In a robot joint, this part takes the gear's torque from the bearing's inner ring out to the next link. Heights are from the joint's seam, negative toward the output.

- Inner ring: end face at z = −26, bore 20 mm. Eight M5 × 30 screws on a 30 mm circle arrive through it and end at z = −37.5. Four 3 mm spring pins on the same circle, at 22.5° and every 90°, reach z = −33.5.
- A centring tube of 19.97 mm enters to z = −30.
- The bearing's outer ring, 76 mm across, stands still and ends at z = −25.
- Link: bore 90 mm, 20 mm deep from the seam, with ten radial M4 screws at z = −5.8, every 30° from 45°, and a 3 mm locating pin at z = −3, −15°. The bore ends at a shoulder; behind it the link is hollow, with room for 82 mm across down to z = −32 and for a narrower hub beyond.

Peak torque is 157 N m, and peak tilting moment about 190 N m. Low weight counts, since the arm carries it. 800 a year.

Torque comes in on a 30 mm circle and leaves at 90 mm, round a bearing ring that stands still. That calls for a cup, turned from bar. At 157 N m the screw circle carries 157 / 0.015 = 10.5 kN, and the threads are cut in the cup itself, so I take 7075-T6 rather than a softer alloy.

The floor follows the bending. It is 11.5 mm thick at the hub, which gives the M5 screws 2.3 diameters of thread, and tapers to 6 mm at the wall. The inside is 77 mm across, 0.5 mm clear of the bearing all round, and the floor keeps 1 mm from its end.

Round the link's seat the wall is 6.5 mm, enough for the M4 threads. Below the seat it thins to 2.5 mm, where 190 N m gives about 16 MPa. All threads and pin holes go right through, which makes them easy to drill and clean.

The part in CadQuery (millimetres):

```python
"""Large output cup."""

import cadquery as cq

bore = 90  # seat of the module in both links
link_screw = 4  # radial screws on each side of the seam, under the band; at 3 and 1.3 N m they draw the link onto its seat
link_screw_z = 5.8
link_screw_angles = tuple(range(45, 316, 30))  # the wide gap leaves a driver room beside the link's tube
boss_d = 40  # output boss of the flexspline
boss_bore = 20
boss_circle = 30
boss_screws = 8
boss_screw = 5  # class 12.9, at 9 and 4.5 N m
nose_d = 76  # gear housing's nose and crossed roller bearing
inner_t = 13.5
cup_seat = 20  # output cup
cup_d = 82
cup_floor = 6  # at the wall, from where it thickens to the hub
cup_hub = 11.5
SEAM_GAP = 0.3  # each link stops so far short of the seam
SLIDE = 0.05  # play of a pilot, off the shaft
LEAD_IN = 0.5
CLOCK_PIN = 3
CLOCK_PIN_Z = 3
CLOCK_ANGLE = 15
BOSS_PIN, CUP_CORNER = 3, 0.8
BOSS_Z = -12.5
floor_z = BOSS_Z - inner_t
PIN_TIGHT = -0.02


def outline(corners):
    """The points (r, z) of a turned outline, from its corners (diameter, z) or (diameter, z, chamfer)."""
    points, out = [cq.Vector(c[0] / 2, c[1]) for c in corners], []
    for i, (corner, p) in enumerate(zip(corners, points)):
        ends = [p + (points[k % len(points)] - p).normalized() * corner[2] for k in (i - 1, i + 1)] if len(corner) > 2 else [p]
        out += [(q.x, q.y) for q in ends]
    return out


def radial(d, z, angle, hole_d):
    """A drill through the cup's wall, pointing outward."""
    drill = cq.Workplane("YZ", origin=(d / 2, 0, z)).circle(hole_d / 2).extrude(8, both=True)
    return drill.rotate((0, 0, 0), (0, 0, 1), angle)


d, back, hub = bore - SLIDE, floor_z - cup_floor, floor_z - cup_hub
output_cup_outline = [
    (boss_bore, hub, LEAD_IN), (boss_d + 2, hub), (cup_d, back, 1.5), (cup_d, -cup_seat), (d, -cup_seat, LEAD_IN),
    (d, -SEAM_GAP, 0.3), (nose_d + 1, -SEAM_GAP, LEAD_IN), (nose_d + 1, floor_z, CUP_CORNER), (boss_bore, floor_z, LEAD_IN),
]

cup = cq.Workplane("XZ").polyline(outline(output_cup_outline)).close().revolve(360, (0, 0, 0), (0, 1, 0))

cup = (
    cup.copyWorkplane(cq.Workplane("XY", origin=(0, 0, floor_z)))
    .polarArray(boss_circle / 2, 0, 360, boss_screws)
    .hole(boss_screw)  # tapped through
)
cup = (
    cup.copyWorkplane(cq.Workplane("XY", origin=(0, 0, floor_z)))
    .polarArray(boss_circle / 2, 180 / boss_screws, 360, boss_screws // 2)
    .hole(BOSS_PIN)
)

for angle in link_screw_angles:
    cup = cup.cut(radial(bore, -link_screw_z, angle, link_screw))  # tapped through

# The output's half is seen from its own link, like the motor's.
cup = cup.cut(radial(bore, -CLOCK_PIN_Z, -CLOCK_ANGLE, CLOCK_PIN + PIN_TIGHT))

result = cup
```
